Pipe fittings screw into a double-walled fuel tank through permanent sockets. One socket design must serve all seven places.

- Thread: 2 inch NPT, about 60 mm across, upright. Fittings enter 20 mm.
- Six sockets stand on the inner tank's top, a 5 mm plate with 76.3 mm holes.
- Above it lies a 5 mm deck, its underside 25 mm over the plate, with 78 mm holes. The deck must be held up and sealed round each socket.
- The seventh socket stands on the deck itself, in a 76.3 mm hole.
- The mouth must be at least 30 mm above the deck, for a spanner.
- The heaviest fitting is a 15 kg vent pipe, 2.65 m tall.
- Outdoor duty, diesel inside; 2,100 a year.

Everything here is round about one axis, so the boss is turned from 105 mm S235 bar, which welds readily to the tank.

From below, a 76 mm spigot 4 mm long drops into the plate's hole and centres the boss with 0.3 mm of play. It stays within the 5 mm plate.

Above it is a collar, 100 mm across and 25 mm high. It gives a 12 mm shoulder for the weld, and its top is exactly where the deck's underside lies, so it carries the deck too. A 76 mm neck then passes the 78 mm deck hole and ends 65 mm above the plate, 35 mm clear of the deck.

The bore runs right through, and the upper 30 mm is threaded for the 20 mm that a fitting enters. The wall outside the thread is (76 - 60) / 2 = 8 mm. On the deck, the same collar simply rests on the sheet.

CAD program (FreeCAD, mm):

```python
"""Tank boss."""

import FreeCAD as App
import Part
from FreeCAD import Vector

TUBE = 25
NPT2 = 60
BOSS_D = 76
BOSS_H = 65
BOSS_RIM = 12
BOSS_PILOT = 4
CHAMFER = 0.5


def boss_profile(d, thread_d, size):
    """The profile (radius, z) of the stepped round, with its square outside corners chamfered."""
    bore = thread_d / 2
    body = d / 2
    rim = body + BOSS_RIM
    return [
        (bore, -BOSS_PILOT + size),
        (bore, BOSS_H - size),
        (bore + size, BOSS_H),
        (body - size, BOSS_H),
        (body, BOSS_H - size),
        (body, TUBE),
        (rim - size, TUBE),
        (rim, TUBE - size),
        (rim, size),
        (rim - size, 0),
        (body, 0),
        (body, -BOSS_PILOT + size),
        (body - size, -BOSS_PILOT),
        (bore + size, -BOSS_PILOT),
    ]


points = [Vector(r, 0, z) for r, z in boss_profile(BOSS_D, NPT2, CHAMFER)]
profile = Part.Face(Part.makePolygon(points + points[:1]))
boss = profile.revolve(Vector(0, 0, 0), Vector(0, 0, 1), 360)

result = boss
Part.show(result)
```
